- Collects the water that rises from a pool robot's pump and turns it into the duct of the lid above.
- Datum: floor under the front axle; x rearward, y right, z up, in mm.
- Pump shroud below: flat flange at z = 173.5, x = 52 to 143, y = ±47. Its throat is 70 diameter at (91, 0), with guard vanes up to z = 177.5. Screws of 3.5 mm at (68, ±54) and (112, ±54) go through both pieces.
- Lid duct above: underside z = 195, with a mouth from x = 113.2 to 141, y = ±43.8. The lid swings open, so nothing may hook into it.
- Top cover above the front: underside of 52.5 radius about x = 46, z = 234.
- About 14 m³/h; up to 0.1 bar inside.
- Pool water. 60,000 a year.

The hood has to turn the flow within about 20 mm of height. At the front the top cover comes down to about z = 183 at x = 60, so a level roof would hit it. The roof therefore climbs from the front at about 18 degrees and levels out behind the pump's axis. That slope also sweeps the water from the front of the throat rearward to the mouth.

The opening is 26.8 x 87.6 mm, matched to the duct's, and passes 14 m³/h at 1.7 m/s. The top ends at z = 194.5. This leaves 0.5 mm to the duct, so the lid can swing away; a little water escapes there.

It is moulded in PP with 2.2 mm walls. Even across 88 mm, 0.1 bar bends the roof to only about 8 MPa. A 2.5 mm flange with four ears repeats the shroud's outline and shares its screws.

CAD program (CadQuery, mm):

```python
"""Pump hood."""

import math
import cadquery as cq

SIDES = (-1, 1)  # left, right
FAR = 420  # beyond every piece
WALL = 2.5
DRAFT = 1
SMALL_CLEAR = 3.9
DUCT_Z = 195
DUCT_HALF = 47
DUCT_NOSE, DUCT_MOUTH, MOUTH_RIM = 110, 141, 3.2
PUMP_X = 91
SHROUD_Z = 171
HOOD_X, HOOD_R = (52, DUCT_MOUTH + 2), 14
HOOD_SCREWS = [(68, 54), (112, 54)]


def both(places):
    """Each place on the left and on the right."""
    return [(x, side * y) for x, y in places for side in SIDES]


def hood_plan(inset=0):
    x0, x1 = HOOD_X
    return (
        cq.Sketch()
        .push([((x0 + x1) / 2, 0)])
        .rect(x1 - x0 - 2 * inset, 2 * (DUCT_HALF - inset))
        .reset()
        .vertices()
        .fillet(HOOD_R - inset)
    )


def hood_flange(z):
    return (
        cq.Workplane("XY", origin=(0, 0, z))
        .placeSketch(hood_plan())
        .extrude(WALL)
        .pushPoints([(x, y - math.copysign(5, y)) for x, y in both(HOOD_SCREWS)])
        .slot2D(20, 10, 90)
        .extrude(WALL)
    )


def hood_form(under):
    top = DUCT_Z - 0.5
    bend_x, low = PUMP_X + 8, SHROUD_Z - 8
    pitch = math.atan2(top - low, bend_x)
    bend = (bend_x + under * math.tan(pitch / 2), top - under)
    roof = (
        cq.Workplane("XZ")
        .polyline([(0, low - under / math.cos(pitch)), bend, (FAR, top - under), (FAR, 0), (0, 0)])
        .close()
        .extrude(FAR, both=True)
        .edges(cq.selectors.NearestToPointSelector((bend[0], 0, bend[1])))
        .fillet(30 - under)
    )
    return (
        cq.Workplane("XY", origin=(0, 0, SHROUD_Z))
        .placeSketch(hood_plan(under))
        .extrude(top + 2 - SHROUD_Z, taper=DRAFT)
        .intersect(roof)
    )


foot = SHROUD_Z + WALL

below_flange = (
    cq.Workplane("XY", origin=(0, 0, SHROUD_Z - 1))
    .rect(FAR, FAR)
    .extrude(foot + WALL - SHROUD_Z + 1)
)

mouth_x0, mouth_x1 = DUCT_NOSE + MOUTH_RIM, DUCT_MOUTH - 1
mouth = (
    cq.Workplane("XY", origin=((mouth_x0 + mouth_x1) / 2, 0, DUCT_Z))
    .rect(mouth_x1 - mouth_x0, 2 * (DUCT_HALF - MOUTH_RIM))
    .extrude(-4)
    .edges("|Z and <X")
    .fillet(3)
    .edges("|Z and >X")
    .fillet(HOOD_R - 3)
)

screws = (
    cq.Workplane("XY", origin=(0, 0, foot))
    .pushPoints(both(HOOD_SCREWS))
    .circle(SMALL_CLEAR / 2)
    .extrude(WALL)
)

hood = (
    hood_form(0)
    .cut(below_flange)
    .union(hood_flange(foot))
    .cut(hood_form(2.2))
    .cut(mouth)
    .cut(screws)
)

result = hood
```
